This is the fixed foot of a small swivelling bench vise, bolted to a wooden bench by four M10 bolts within a 170 mm circle; 20,000 are needed a year. Measured up from the bench on the swivel axis, the vise body's 90 mm flange turns on a face at 26 mm, its 20 mm stub reaches down to 16 mm, and a pivot screw with a 13 mm shoulder has a 20 mm head whose upper face is at 9.9 mm. A lock bolt at 35 mm radius must travel 160 degrees without spinning: its 15 mm head, 4 mm thick, pulls upward with 3.1 kN on a face at 8 mm, and its 8 mm square neck reaches 15 mm, all amid filings, oil and light hammer blows.

Grey iron, sand cast, suits a hollow shape that takes hammer blows cheaply. The drum tapers 4 degrees to leave the mould, and its deck is 8.5 mm thick over the hollow.

The lock bolt bears much lower than the deck's underside, so a rib that stands 17.4 mm out from the drum's inner wall follows its path down to 6.5 mm. A 16 mm track milled into the rib puts the head's seat at 8 mm and leaves 18 mm of iron above it. The 9 mm slot stops the square neck spinning, and its round ends stop the swivel after about 160 degrees.

At the centre, a 22 mm recess clears the stub. The hub left below it is 5 mm thick, from 10 to 15 mm, so the pivot's head has 0.1 mm of play. The bore is 13.2 mm.

Four feet, 9.5 mm thick at the bolts, reach 75 mm. Each has an 11 mm hole at 61 mm radius and a 20.5 mm seat for a washer. The foot's rounded edges leave 18 mm of the seat flat across the foot, so a 20 mm washer overhangs the flat by 1 mm on each side. The bench face, deck, track and seats are milled.

The model, in CadQuery:

```python
"""Base."""

import math
import cadquery as cq

DRAFT = 1.5
STOCK = 2  # left on faces that are machined
DECK_Z = 26
DRUM_D, DRUM_TAPER = 97.5, 4
FOOT_ROOT, FOOT_REACH, FOOT_H, FOOT_ROOT_W, FOOT_TIP_W = 40, 75, 9.5, 30, 19
BOLT_R, BOLT_HOLE_D, BOLT_SINK_D, BOLT_SEAT_D = 61, 11, 13, 20.5  # ISO 273 clearance for M10 bench bolts
CEILING_Z, HOLLOW_D, HUB_D, HUB_Z, RECESS_D, RECESS_Z = 17.5, 86, 32, 10, 22, 15
SLOT_W, SLOT_ARC, TRACK_W, TRACK_Z = 9, 167, 16, 8  # for the lock bolt's neck and head
RIB_R, RIB_W, RIB_Z = 38, 24, 6.5  # keeps the bolt's head so near the bench that its neck can't drop out of the slot
LOCK_R = 35
PIVOT_D = 13
PIVOT_PLAY = 0.2


def arc_slot(radius, width, z=0):
    # outline of a round-ended slot along an arc about the pivot
    def at(r, angle):
        return r * math.cos(math.radians(angle)), r * math.sin(math.radians(angle))

    start, end = -90 - SLOT_ARC / 2, -90 + SLOT_ARC / 2
    inner, outer = radius - width / 2, radius + width / 2
    cap_r = math.hypot(radius, width / 2)
    cap_angle = math.degrees(math.atan2(width / 2, radius))
    return (
        cq.Workplane(origin=(0, 0, z))
        .moveTo(*at(outer, start))
        .threePointArc(at(outer, -90), at(outer, end))
        .threePointArc(at(cap_r, end + cap_angle), at(inner, end))
        .threePointArc(at(inner, -90), at(inner, start))
        .threePointArc(at(cap_r, start - cap_angle), at(outer, start))
        .close()
    )


def base_casting():
    rim = DRUM_D / 2
    plan = (
        cq.Sketch()
        .polygon([
            (FOOT_ROOT, -FOOT_ROOT_W / 2),
            (FOOT_REACH, -FOOT_TIP_W / 2),
            (FOOT_REACH, FOOT_TIP_W / 2),
            (FOOT_ROOT, FOOT_ROOT_W / 2),
            (FOOT_ROOT, -FOOT_ROOT_W / 2),
        ])
        .vertices(">X")
        .fillet(5)
        .reset()
    )
    ramp = (  # each foot sweeps up the drum
        cq.Sketch()
        .polygon([
            (FOOT_ROOT, DECK_Z + 2),
            (rim + 8, FOOT_H),
            (FOOT_REACH, FOOT_H),
            (FOOT_REACH, DECK_Z + 2),
            (FOOT_ROOT, DECK_Z + 2),
        ])
        .vertices("<Y and (not >X)")
        .fillet(6)
        .reset()
    )

    def on_foot_outline(edge):
        c = edge.Center()
        return c.z > FOOT_H - 0.1 and c.x > FOOT_ROOT + 3 and (abs(c.y) > 1 or c.x > BOLT_R)

    foot = (
        cq.Workplane(origin=(0, 0, -STOCK))
        .placeSketch(plan)
        .extrude(DECK_Z + STOCK, taper=DRUM_TAPER)
        .cut(cq.Workplane("XZ").placeSketch(ramp).extrude(FOOT_ROOT_W, both=True))
        .edges()
        .filter(on_foot_outline)
        .fillet(2)
    )

    def where_foot_meets_drum(edge):
        c = edge.Center()
        return edge.geomType() != "LINE" and 1 < c.z < DECK_Z and math.hypot(c.x, c.y) < rim

    casting = cq.Workplane(origin=(0, 0, -STOCK)).circle(rim).extrude(DECK_Z + 2 * STOCK, taper=DRUM_TAPER)
    for angle in (0, 90, 180, 270):
        casting = casting.union(foot.rotate((0, 0, 0), (0, 0, 1), angle))
    return casting.edges().filter(where_foot_meets_drum).fillet(2.5)


def base_core():
    # the hollow under the deck, round the hub that carries the pivot and the rib that carries the lock bolt
    def at_root(edge):
        # round the ceiling, and where the rib meets the wall
        p = edge.positionAt(0.5)
        return p.z > CEILING_Z - 0.1 or (p.z > RIB_Z - 0.1 and math.hypot(p.x, p.y) > HOLLOW_D / 2 - 0.5)

    return (
        cq.Workplane("XZ")
        .polyline([
            (0, -STOCK),
            (HOLLOW_D / 2 + 0.7, -STOCK),
            (HOLLOW_D / 2, CEILING_Z),
            (HUB_D / 2 + 2, CEILING_Z),
            (HUB_D / 2, HUB_Z - STOCK),
            (0, HUB_Z - STOCK),
        ])
        .close()
        .revolve(360, (0, 0, 0), (0, 1, 0))
        .cut(arc_slot(RIB_R, RIB_W, RIB_Z).extrude(DECK_Z, taper=-DRAFT))
        .edges()
        .filter(at_root)
        .fillet(2)
        .union(arc_slot(LOCK_R, SLOT_W - 3).extrude(DECK_Z + STOCK))  # the slot as cast
    )


base = (
    base_casting()
    .cut(base_core())
    .intersect(cq.Workplane().circle(2 * FOOT_REACH).extrude(DECK_Z))
    .cut(cq.Workplane().circle(HUB_D / 2 + 2).extrude(HUB_Z))
    .cut(cq.Workplane().circle((PIVOT_D + PIVOT_PLAY) / 2).extrude(DECK_Z))
    .cut(cq.Workplane(origin=(0, 0, RECESS_Z)).circle(RECESS_D / 2).extrude(DECK_Z))
)
for width, height in ((TRACK_W, TRACK_Z), (SLOT_W, DECK_Z)):  # the lock bolt's track and slot
    base = base.cut(arc_slot(LOCK_R, width).extrude(height))

foot_top = cq.Workplane(origin=(0, 0, FOOT_H))
base = (
    base.cut(foot_top.polarArray(BOLT_R, 0, 360, 4).circle(BOLT_SEAT_D / 2).extrude(DECK_Z))
    .copyWorkplane(foot_top)
    .polarArray(BOLT_R, 0, 360, 4)
    .cskHole(BOLT_HOLE_D, BOLT_SINK_D, 90)
)

result = base
```
